A hose pack runs on a long sheet-metal rail above a robot's elbow. The rail stands on two supports, and this is the front one. Positions count from the centre of its pad on the casting, forward and up.

- Pad: 48 long, 112 wide, with two M6 threads 3 behind the centre and 36 to either side.
- Rail: its underside slopes up toward the front at 4°. Two screw holes for M6 lie 53.9 forward, 79.3 up and 36 to either side. Their screws come from above.
- The hose pulls along the rail with up to 415 N, shared by the two supports.
- The support is fitted to the pad first, with a straight key from above.
- Workshop dust and knocks.
- Yearly need: 300.

The rail's holes lie well ahead of the pad, so the post is a Z: a foot running back over the pad, an upright web at the pad's front edge, and a top flange running forward under the rail. Nothing then stands over the foot's screws, and a key reaches them from above.

It is one strip of 3 mm S235, 108 wide, laser-cut and bent twice. The top bend is made 4° off square to follow the rail's slope.

Half the hose's pull is about 210 N. On the 74 mm web that alone makes 15.5 N m; the strip's modulus is 162 mm³, so it sees 96 MPa, well under the 235 MPa yield.

The top flange has Ø8.7 holes for self-clinching M6 nuts, so nobody has to hold a nut under the rail. Black paint protects it.

The part in FreeCAD (millimetres):

```python
"""Front post. x runs forward and z up; the centre of its pad lies at x = 250, y = 0, z = 340."""

import math
import FreeCAD as App
import Part
from FreeCAD import Vector

CLEAR = {6: 6.6}
CLINCH = {6: 8.7}  # self-clinching nuts: hole

RAIL_PAD = 250
RAIL_PAD_Z = 340
SHEET_T, BEND_R = 3, 3

POST_SPOTS = ((-3, -36), (-3, 36))
RAIL_Z = 398
RAIL_PITCH = 4
RAIL_FRAME = App.Placement(Vector(0, 0, RAIL_Z), App.Rotation(Vector(0, 1, 0), -RAIL_PITCH))
POST_W, POST_FOOT, POST_TOP = 108, 24, 48


def flange_point(x, depth):
    """The point at x that lies depth below the top face of the top flange, in the plane of the post's near side."""
    slope = math.radians(RAIL_PITCH)
    return Vector(x, -POST_W / 2, RAIL_Z + x * math.tan(slope) - depth / math.cos(slope))


def bend(shape, corners, radius):
    """Round the edges along y that start at the corners."""
    edges = [e for e in shape.Edges
             if any(e.CenterOfMass.distanceToPoint(Vector(p.x, 0, p.z)) < 1e-3 for p in corners)]
    return shape.makeFillet(radius, edges)


def drilled(shape, d, spots, frame):
    """Holes through the sheet whose upper face lies at z = 0 of frame."""
    axis = frame.Rotation.multVec(Vector(0, 0, 1))
    for x, y in spots:
        start = frame.multVec(Vector(x, y, -SHEET_T - 0.5))
        shape = shape.cut(Part.makeCylinder(d / 2, SHEET_T + 1, start, axis))
    return shape


def make_front_post():
    near = -POST_W / 2
    web = RAIL_PAD + POST_FOOT
    back, front = web - SHEET_T / 2, web + SHEET_T / 2
    heel = RAIL_PAD - POST_FOOT + 4

    foot_inner = Vector(back, near, RAIL_PAD_Z + SHEET_T)
    foot_outer = Vector(front, near, RAIL_PAD_Z)
    top_outer = flange_point(back, 0)
    top_inner = flange_point(front, SHEET_T)

    # The top flange ends square to its own slope
    along = RAIL_FRAME.Rotation.multVec(Vector(1, 0, 0))
    normal = RAIL_FRAME.Rotation.multVec(Vector(0, 0, 1))
    end = flange_point(web, SHEET_T / 2) + along * POST_TOP

    section = Part.makePolygon([
        Vector(heel, near, RAIL_PAD_Z + SHEET_T),
        foot_inner,
        top_outer,
        end + normal * (SHEET_T / 2),
        end - normal * (SHEET_T / 2),
        top_inner,
        foot_outer,
        Vector(heel, near, RAIL_PAD_Z),
        Vector(heel, near, RAIL_PAD_Z + SHEET_T),
    ])
    post = Part.Face(section).extrude(Vector(0, POST_W, 0))
    post = bend(post, (foot_inner, top_inner), BEND_R)
    post = bend(post, (foot_outer, top_outer), BEND_R + SHEET_T)

    pad_frame = App.Placement(Vector(RAIL_PAD, 0, RAIL_PAD_Z + SHEET_T), App.Rotation())
    post = drilled(post, CLEAR[6], POST_SPOTS, pad_frame)

    # The screws between post and rail, in the rail's frame
    top_x = web / math.cos(math.radians(RAIL_PITCH)) + POST_TOP - 18
    return drilled(post, CLINCH[6], ((top_x, -36), (top_x, 36)), RAIL_FRAME)


result = make_front_post()
Part.show(result)
```
